Between the battery and the electronics of a small folding quadcopter we need one piece that guides the first and carries the second. In mm, x tailward, z up from the floor, y from the centreline:

- Battery: 20.2 wide at its foot, its sides tapering 0.6° to 19.96 at the top; from x 28.2 its tail widens to 22.5. It fills z 10.6 to 23.2 and slides in from the tail until its nose is at x −20.7. It goes in and out by hand and mustn't touch boards or wires.
- Flight board: 0.8 thick, underside z 26.5; three 1.2 × 3 tapping screws at (−1.5, ±8.4) and (23.5, 6).
- Arm spring: 3 thick, underside z 26.7; two 1.4 × 6 tapping screws at (−15.9, ±6.4).
- Fixing: two posts, tops at z 23.4, at (−22.8, ±8.7), for 1.2 × 4 screws. Ribs of the upper shell hold the tail down at z 24.4, near x 30; rests in the lower shell carry it at z 10.6, x 22.7.
- Rear motor leads: two of 0.6 come in on each side at z 13.4 and run up at x 19.4.
- Ahead of x 8, the body leaves 11.4 each side of the centreline.

100,000 a year, indoor use.

This is a tunnel roof with bosses on it, moulded in ABS so that the core forms the battery's bay and the cavity the bosses. The roof is 1.0 mm thick, from z 23.4, and clears the battery by 0.2 mm. The sides taper like the battery's and leave 0.14 to 0.15 mm each, and the bay flares at the tail so that the pack finds its way in.

Full-depth skirts stand only from about x 6.5 to 27.6, where the rear motor leads pass; they keep the battery off the wires. Further forward a 2 mm lip is enough to guide the pack's top edge. Two ribs on each skirt leave a slot, 1.0 mm wide at its foot, that grips the pair of 0.6 mm leads. It widens upward, to 1.06 mm at z 13.4, where the leads come in; there it pinches their 1.2 mm by 0.14 mm, and it holds them up to about z 20. A foot of 1.1 mm would hardly grip: the slot would be 1.16 mm wide at z 13.4, and wider than the pair from z 15.4.

Three bosses lift the board 2.1 mm off the roof, and two more carry the spring. Their screw holes run on through the roof. The spring's screws reach 0.7 mm into it, which gives their threads more depth than the short bosses alone; the board's reach only 0.1 mm, so there it is just room for the point. The holes open over the battery, so no longer screws may go in: one of the ears' 4 mm screws, put in the board by mistake, would end 0.1 mm above the pack. Two windows of 16 × 11 mm save material. Screwed ears fix only the front, since the upper shell holds the tail down on the lower shell's rests.

The model, in OpenSCAD:

```openscad
// Deck.

$fn = 96;
EPS = 0.001;

WALL = 1.0;
LEAST_DRAFT = 0.6;
BODY_PILOT = 1.1;
BODY_BOSS = 3.2;
FINE_PILOT = 0.95;
FINE_CLEAR = 1.45;
FINE_BOSS = 3;
TUNNEL_Z = 10.6;
TUNNEL_TOP = 23.4;
DECK_X = [-20.6, 30.3];
DECK_SKIRT_X = [6.5, 27.6];
DECK_LIP = 2;
BAY_PLAY = 0.15;
DECK_SCREW = [-22.8, 8.7];
DECK_EAR = 3.6;
DECK_WINDOW = [16, 11];
DECK_WINDOW_R = 2;
DECK_WINDOW_X = [-3, 16];
CHANNEL_X = 19.4;
CHANNEL = [1.0, 0.8];  // for the rear motors' leads; narrower at its foot than the pair, as it widens upward
BOARD_Z = 26.5;
BOARD_SCREWS = [[-1.5, 8.4], [-1.5, -8.4], [23.5, 6]];
FRONT_HINGE = [-22, 16.3];
FRONT_HINGE_Z = 31.6;
FRONT_DIRECTION = 112;
DETENT_ANGLE = 125;
FINGER_H = 3;
FINGER_Z = -3.4;
FINGER_EYE = [5, 10.5];
PACK_X = [-20.7, 33.7];
PACK_HALF = 10.1;
LEAD_IN = 0.2;
DECK_TOP = TUNNEL_TOP + WALL;
BAY_HALF = PACK_HALF + BAY_PLAY;
half = BAY_HALF + WALL;

function toward(length, degrees, start = [0, 0]) =
    start + length * [cos(degrees), sin(degrees)];

function both_sides(half) =
    concat(half, [for (i = [len(half) - 1:-1:0]) [half[i].x, -half[i].y]]);

// A place in plan at the right-hand finger of the front arm spring: u from the arm's pivot toward the finger's nose, v along the finger
function on_finger(u, v) =
    let (angle = FRONT_DIRECTION + DETENT_ANGLE)
    toward(v, angle + 90, toward(u, angle, FRONT_HINGE));

spring_screws = both_sides([on_finger(FINGER_EYE[0], FINGER_EYE[1])]);
spring_seat = FRONT_HINGE_Z + FINGER_Z - FINGER_H / 2;

// A sketch extruded downward from the height top
module down(top, height) {
    translate([0, 0, top]) mirror([0, 0, 1]) linear_extrude(height) children();
}

// A convex sketch, true to size at the height root, narrowing up to the height tip; it also runs on below the root
module drafted(root, tip, angle = LEAST_DRAFT, below = 1) {
    hull() {
        down(root - below, EPS) offset(delta = below * tan(angle)) children();
        down(tip, EPS) offset(delta = -(tip - root) * tan(angle)) children();
    }
}

// Bosses of diameter d, sunk slightly into the deck
module pegs(places, root, tip, d) {
    for (p = places)
        translate([p.x, p.y, root - EPS]) cylinder(h = tip - root + EPS, d = d);
}

// Cored holes for tapping screws, of diameter d halfway, each with a lead-in
module pilots(places, face, tip, d) {
    taper = (face - tip) * tan(LEAST_DRAFT);
    mouth = d + taper - 0.01;
    for (p = places) translate([p.x, p.y, 0]) {
        translate([0, 0, tip - EPS])
            cylinder(h = face - tip + 2 * EPS, d1 = d - taper, d2 = d + taper);
        translate([0, 0, face - LEAD_IN])
            cylinder(h = LEAD_IN + EPS, d1 = mouth, d2 = mouth + 2 * (LEAD_IN + EPS));
    }
}

// Seen from the side: a lip runs along the battery's top edge, and a skirt parts it from the rear motors' leads
module below_deck() {
    start = DECK_SKIRT_X[0];
    end = DECK_SKIRT_X[1];
    lip = TUNNEL_TOP - DECK_LIP;
    rotate([90, 0, 0]) linear_extrude(80, center = true) polygon([
        [-50, TUNNEL_TOP], [PACK_X[0] + 0.3, TUNNEL_TOP],
        [PACK_X[0] + 0.8, lip], [start - 1.2, lip],
        [start, TUNNEL_Z], [end, TUNNEL_Z],
        [end + 0.7, TUNNEL_TOP], [60, TUNNEL_TOP],
        [60, -10], [-50, -10]
    ]);
}

// The battery's room, flared at the tail
module bay() {
    end = DECK_SKIRT_X[1];
    drafted(TUNNEL_Z, TUNNEL_TOP)
        polygon(both_sides([[end, BAY_HALF], [PACK_X[0] - 1, BAY_HALF]]));
    drafted(TUNNEL_Z, TUNNEL_TOP)
        polygon(both_sides([[end + 1, BAY_HALF + 0.5], [end - 9, BAY_HALF - 2]]));
}

module shell() {
    front = DECK_X[0];
    rear = DECK_X[1];
    drafted(TUNNEL_Z, DECK_TOP)
        polygon(both_sides([[rear, half - 2.5], [rear - 1.5, half], [front, half]]));

    // Two ribs on each skirt grip a rear motor's leads
    for (side = [0, 1], end = [-1, 1])
        mirror([0, side, 0])
            drafted(TUNNEL_Z, DECK_TOP)
                translate([CHANNEL_X + end * (CHANNEL[0] / 2 + 0.6) - 0.6, half - 0.5])
                    square([1.2, CHANNEL[1] + 0.5]);

    // Screw ears
    down(DECK_TOP, WALL + EPS)
        for (p = both_sides([DECK_SCREW]))
            hull() for (x = [0, 3]) translate([p.x + x, p.y]) circle(d = DECK_EAR);
}

module openings() {
    down(DECK_TOP + EPS, WALL + 2 * EPS) {
        for (x = DECK_WINDOW_X)
            translate([x, 0]) offset(r = DECK_WINDOW_R)
                square(DECK_WINDOW - 2 * DECK_WINDOW_R * [1, 1], center = true);
        for (p = both_sides([DECK_SCREW]))
            translate(p) circle(d = FINE_CLEAR);
    }
}

module deck() {
    difference() {
        union() {
            difference() {
                shell();
                below_deck();
                bay();
                openings();
            }
            pegs(BOARD_SCREWS, DECK_TOP, BOARD_Z, FINE_BOSS);
            pegs(spring_screws, DECK_TOP, spring_seat, BODY_BOSS);
        }
        pilots(BOARD_SCREWS, BOARD_Z, TUNNEL_TOP, FINE_PILOT);
        pilots(spring_screws, spring_seat, TUNNEL_TOP, BODY_PILOT);
    }
}

deck();
```
